This is the large pulley of the first belt stage in a powered ankle. It passes its torque to a hollow pinion shaft. Positions are from the ankle's mid-plane.

- Belt: HTD, 3 mm pitch, 15 mm wide, running from 5.2 to 20.2 mm. The ratio and the belt's length call for 44 teeth.
- Shaft seat: 18.02 mm in diameter, with a 3 mm parallel key, 12 mm long, centred at 13.5 mm and standing 1.2 mm proud.
- A separate ring of 38 mm bore guides the belt's inner edge and must be carried by this part, between 3.5 and 5 mm.
- A fixed boss, 20 mm across, stands round the axis up to 5.5 mm.
- Peak torque is 7 N·m, in both directions.
- Low mass matters, as the wearer carries it.
- Ten a year.

Pulley bar with 44 teeth of this pitch can be ordered, so the teeth come with the material. Stock bar is usually a softer alloy, so I order it in 7075-T6, saw off a length, turn the rest and broach the keyway.

The toothed rim is 15.5 mm wide. It has to reach inward past the face of the fixed boss, so I hollow the wheel from that side to 35 mm. The hub inside starts at 5.8 mm, 0.3 mm clear of the boss. The hollow also saves weight: what remains is a rim about 1.9 mm thick under the grooves, a 3 mm web and a 24 mm hub.

The 18 mm bore is a light press on the shaft, and the key carries the torque. 7 N·m at 9 mm radius is 780 N, or about 72 MPa on the key's straight flank of 9 × 1.2 mm. A spigot of 38.08 mm, 1.5 mm long, takes the guide ring with a press fit.

The model, in CadQuery:

```python
"""Wheel."""

import math
import cadquery as cq

ORIGIN = (0, 0)
LEAD_IN = 0.3
FLANGE_PRESS = 0.08
HTD3 = dict(pitch=3, cord=0.38, back=1.2, groove=1.05, depth=1.25, tip=0.25)
WHEEL_TEETH = 44
WHEEL_FACE = (5, 20.5)
WHEEL_SEAT_D = 18
WHEEL_HUB_D = 24
WHEEL_RIM_D = 35
WHEEL_SPIGOT_D = 38
WHEEL_HUB = 5.8
WHEEL_WEB = 17.5
KEY_W = 3
KEYWAY_DEPTH = 1.4


def polar(radius, angle, about=ORIGIN):
    return (about[0] + radius * math.cos(math.radians(angle)), about[1] + radius * math.sin(math.radians(angle)))


def heading(a, b):
    return math.degrees(math.atan2(b[1] - a[1], b[0] - a[0]))


def wraps(circles):
    """For a taut band, anticlockwise round circles: the normal at which it meets each, and the angle that it wraps."""
    leaves = [heading(a, b) - math.degrees(math.acos((a[2] - b[2]) / math.dist(a[:2], b[:2]))) for a, b in zip(circles, circles[1:] + circles[:1])]
    return [(on, (off - on) % 360 if c[2] > 0 else -((on - off) % 360)) for c, on, off in zip(circles, leaves[-1:] + leaves, leaves)]


def band(circles):
    """The outline of such a band: arcs and their tangents."""
    arcs = [[polar(c[2], on + wrap * k / 2, c) for k in range(3)] for c, (on, wrap) in zip(circles, wraps(circles))]
    outline = cq.Workplane("XY").moveTo(*arcs[0][0])
    for arc, following in zip(arcs, arcs[1:] + arcs[:1]):
        outline = outline.threePointArc(arc[1], arc[2]).lineTo(*following[0])
    return outline.close()


def rounds(diameter, start, end):
    """A round boss or hole between two heights."""
    return cq.Workplane("XY", origin=(0, 0, start)).circle(diameter / 2).extrude(end - start)


def pitch_r(teeth, belt):
    return teeth * belt["pitch"] / (2 * math.pi)


def tip_d(teeth, belt):
    return round(2 * (pitch_r(teeth, belt) - belt["cord"]), 2)


def toothed(teeth, belt):
    """Outline of a timing pulley, with a groove on +x."""
    groove_at = tip_d(teeth, belt) / 2 - belt["depth"] + belt["groove"]
    tip_at = tip_d(teeth, belt) / 2 - belt["tip"]
    apart = belt["groove"] + belt["tip"] + 0.04
    flank = math.degrees(math.acos((groove_at**2 + tip_at**2 - apart**2) / (2 * groove_at * tip_at)))
    gap = [(tip_at, -flank, belt["tip"]), (groove_at, 0, -belt["groove"]), (tip_at, flank, belt["tip"])]
    return band([(*polar(at, 360 * k / teeth + turn), r) for k in range(teeth) for at, turn, r in gap])


start, end = WHEEL_FACE
keyway = (
    cq.Workplane("XY", origin=(0, 0, WHEEL_HUB))
    .box(WHEEL_SEAT_D / 2 + KEYWAY_DEPTH, KEY_W, end - WHEEL_HUB, centered=(False, True, False))
)
wheel = (
    toothed(WHEEL_TEETH, HTD3)
    .extrude(end - start)
    .translate((0, 0, start))
    .union(rounds(WHEEL_SPIGOT_D + FLANGE_PRESS, start - 1.5, start))
    .cut(rounds(WHEEL_RIM_D, start - 1.5, WHEEL_WEB))
    .union(rounds(WHEEL_HUB_D, WHEEL_HUB, WHEEL_WEB))
    .cut(rounds(WHEEL_SEAT_D, WHEEL_HUB, end))
    .edges(cq.selectors.NearestToPointSelector((0, 0, end)))
    .chamfer(LEAD_IN)
    .cut(keyway)
)

result = wheel
```
